In an air-operated diaphragm valve this stem carries the spring's force from the piston to the diaphragm. It moves 0.5 mm, in a few milliseconds. Measure from the diaphragm's upper face with the valve shut:

- 0: a loose diaphragm, 0.3 mm thick, over a seat with a 4 mm hole. It is not tied to the stem.
- 1.5 to 34.3 mm: guide bore, 6 mm, in 17-4PH steel.
- 34.3 to 37 mm: O-ring 6 x 2 mm in a 9.2 mm bore; it holds 5 bar, 6 at most.
- 40.3 to 42.3 mm: the piston's 6 mm socket, then an M4 thread through to its top at 50.3 mm.

Nothing may stand above the piston's top, which strikes a stop. The spring pushes with 200 N. The piston can only be screwed on once the stem is in the valve, with its lower end out of reach. The lower end reaches 200 °C. Quantity: 120 a year, three per machine.

One diameter, 5.95 mm, serves the guide, the O-ring and the piston's socket. The stem is therefore made from 316L bright bar and ground over that length. It leaves 0.05 mm of play in the guide and squeezes the 2 mm ring to 1.6 mm.

The shank ends in a shoulder at 42.3 mm, on which the piston sits. The spring's 200 N passes through this shoulder, not the thread: about 24 MPa on 8.3 mm². The M4 thread above it only holds the two together. A relief, 3 mm across and 1.5 mm long, lets the piston screw right down.

The top ends 0.5 mm below the piston's, clear of the stop. It has a slot 1.2 mm wide and deep, so a screwdriver can hold the stem while the piston goes on.

The lower end is flat, to press the diaphragm on the seat round its 4 mm hole. Its edge is chamfered 0.2 mm so that it does not cut the diaphragm.

The part in build123d (millimetres):

```python
"""Valve stem. z = 0 is the axis of the valve's gas ports, 16.7 mm below the diaphragm's upper face."""

from build123d import *

Z = Vector(0, 0, 1)
CUT = Mode.SUBTRACT
SEAT_Z = 16.4
DIAPHRAGM_T = 0.3
PISTON_Z = 59
PISTON_T = 8
GUIDE_D = 6
STEM_SLOT = 1.2


def lead_in(piece, size, *rims):
    """Chamfers round edges about the z axis, each given as (diameter, z)."""
    circles = piece.edges().filter_by(GeomType.CIRCLE)
    chamfer([edge for d, z in rims for edge in circles if abs(2 * edge.radius - d) + (edge.arc_center - Z * z).length < 0.01], size)


def turned(*profile, mode=Mode.ADD):
    """A profile of (diameter, z) revolved about z."""
    with BuildSketch(Plane.XZ) as section:
        Polygon(*[(d / 2, z) for d, z in profile], align=None)
    revolve(section.sketch, Axis.Z, mode=mode)


def stepped(z, *steps, mode=Mode.ADD):
    """Round steps on the z axis from z on, each (diameter, the z where it ends)."""
    profile = [(0, z)]
    for d, end in steps:
        profile += [(d, profile[-1][1]), (d, end)]
    turned(*profile, (0, steps[-1][1]), mode=mode)


with BuildPart() as stem:
    stepped(SEAT_Z + DIAPHRAGM_T, (GUIDE_D - 0.05, PISTON_Z), (3, PISTON_Z + 1.5), (4, PISTON_Z + PISTON_T - 0.5))
    lead_in(stem, 0.4, (GUIDE_D - 0.05, PISTON_Z), (4, PISTON_Z + PISTON_T - 0.5))
    lead_in(stem, 0.2, (GUIDE_D - 0.05, SEAT_Z + DIAPHRAGM_T))
    with Locations(Z * (PISTON_Z + PISTON_T - 0.5)):
        Box(GUIDE_D, STEM_SLOT, 2 * STEM_SLOT, mode=CUT)  # a driver holds it while the piston goes on

result = stem.part
```
